This is the running surface of an AGV's drive wheel, held on an iron core 217 mm across and 80 mm wide. The finished wheel must measure 250 mm, since the height of the axle depends on it, and nothing may stand out beyond the core's side faces. It carries up to 16 kN on uneven indoor concrete at up to 1 m/s, pulls with 1600 N and scrubs when the vehicle steers on the spot; two wheels per vehicle unit make 600 a year.

16 kN on one wheel is too much for ordinary soft rubbers, so the tread is hot-cast polyurethane rubber of 95 Shore A. It is poured round the blasted and primed core and cures in the closed mould, which bonds it without any fastener.

The two diameters leave a layer 16.5 mm thick. The bond has an easy task in pulling, though only the part of it next to the floor does the work: with a contact patch taken as 30 mm long and 71 mm wide, 1600 N over 2130 mm² is 0.75 MPa, and a sound bond on blasted and primed iron bears several times that. Scrubbing asks more of it: 16 kN presses on the same patch with 7.5 MPa, and at a friction of 0.7 the floor drags at it with up to 5.3 MPa. A sound bond bears 10 MPa or more, so it holds about twofold, but only if the blasting and priming are done well.

The sides lean in by 0.5 mm toward the running face, and the outer edges are rounded 4 mm so that scrubbing doesn't tear a sharp corner. About 71 mm of flat width remain, with up to 225 N on each millimetre.

The part in FreeCAD (millimetres):

```python
"""Tread. It turns about z, and z = 0 lies midway between the vehicle unit's two wheels, 82 mm from the core's inner side face."""

import FreeCAD as App
import Part
from FreeCAD import Vector

WHEEL_D = 250
WHEEL_FROM, WHEEL_TO, CORE_D, TREAD_ROUND = 82, 162, 217, 4


def section(outline):
    points = [Vector(d / 2, 0, z) for d, z in outline]
    return Part.Face(Part.makePolygon(points + points[:1]))


TREAD = [(CORE_D, WHEEL_FROM), (WHEEL_D, WHEEL_FROM + 0.5), (WHEEL_D, WHEEL_TO - 0.5), (CORE_D, WHEEL_TO)]

# hot-cast polyurethane rubber (AU), 95 Shore A, for 16 kN; ordinary soft rubbers don't bear that
tread = section(TREAD).revolve(Vector(0, 0, 0), Vector(0, 0, 1), 360)
rims = [e for e in tread.Edges if isinstance(e.Curve, Part.Circle) and abs(e.Curve.Radius - WHEEL_D / 2) < 0.001]
tread = tread.makeFillet(TREAD_ROUND, rims)

result = tread
Part.show(result)
```
